A quadcopter's battery is strapped across a smooth anodised plate and must not creep in a crash. Design the grip that goes between them.

The datum is the centre of the free area on the plate, x forward. A flush nut begins 8.0 mm behind it. Strap slots begin 8.9 mm behind and 9.1 mm ahead, and two other slots begin 9.3 mm to each side. Leave all of them open. The battery has a flat, sleeved face at least 17 mm wide and lies across the craft. Two straps press it down.

Battery and payload camera weigh 70 g together, and a bump reaches 20 g, so the grip sees about 14 N sideways. Expect damp air and frequent battery changes. Height counts, because it raises the centre of mass. We need 3,000 a year.

Grip against a smooth sleeve wants soft rubber, so the pad is natural rubber, pressed in a flat mould. At a friction coefficient of 0.8, the straps must press with 14 / 0.8 = 17.5 N to hold the bump.

It measures 14.6 × 16 mm with 1 mm corners. That stays 0.7 mm from the nut and at least 1.3 mm from the slots on every side. A thickness of 1 mm gives the rubber some body and lifts the battery little.

Grooves 0.5 mm wide and 0.3 mm deep cross at 35° each way, 2 mm apart. They break the top into diamonds whose edges bite in both directions and give moisture somewhere to go. The grooves stop 1 mm inside the edge, so the rim stays whole when batteries are dragged across it. The underside is plain, for gluing.

The part in CadQuery (millimetres):

```python
"""Battery pad."""

import cadquery as cq

GRIP = (14.6, 16, 1)
GRIP_CORNER = 1
LATTICE_PITCH, LATTICE_W, LATTICE_DEPTH, LATTICE_ANGLE = 2, 0.5, 0.3, 35

length, width, thickness = GRIP
pad = (
    cq.Workplane("XY")
    .rect(length, width)
    .extrude(thickness)
    .edges("|Z")
    .fillet(GRIP_CORNER)
)

top = cq.Workplane("XY", origin=(0, 0, thickness))
field = (
    top.rect(length - 2 * GRIP_CORNER, width - 2 * GRIP_CORNER)
    .extrude(-LATTICE_DEPTH)
    .edges("|Z")
    .fillet(LATTICE_W)
)
for angle in (LATTICE_ANGLE, -LATTICE_ANGLE):
    grooves = (
        cq.Workplane("XY", origin=(0, 0, thickness))
        .transformed(rotate=(0, 0, angle))
        .rarray(LATTICE_PITCH, LATTICE_PITCH, 1, 11)
        .rect(2 * length, LATTICE_W)
        .extrude(-LATTICE_DEPTH)
    )
    pad = pad.cut(field.intersect(grooves))

result = pad
```
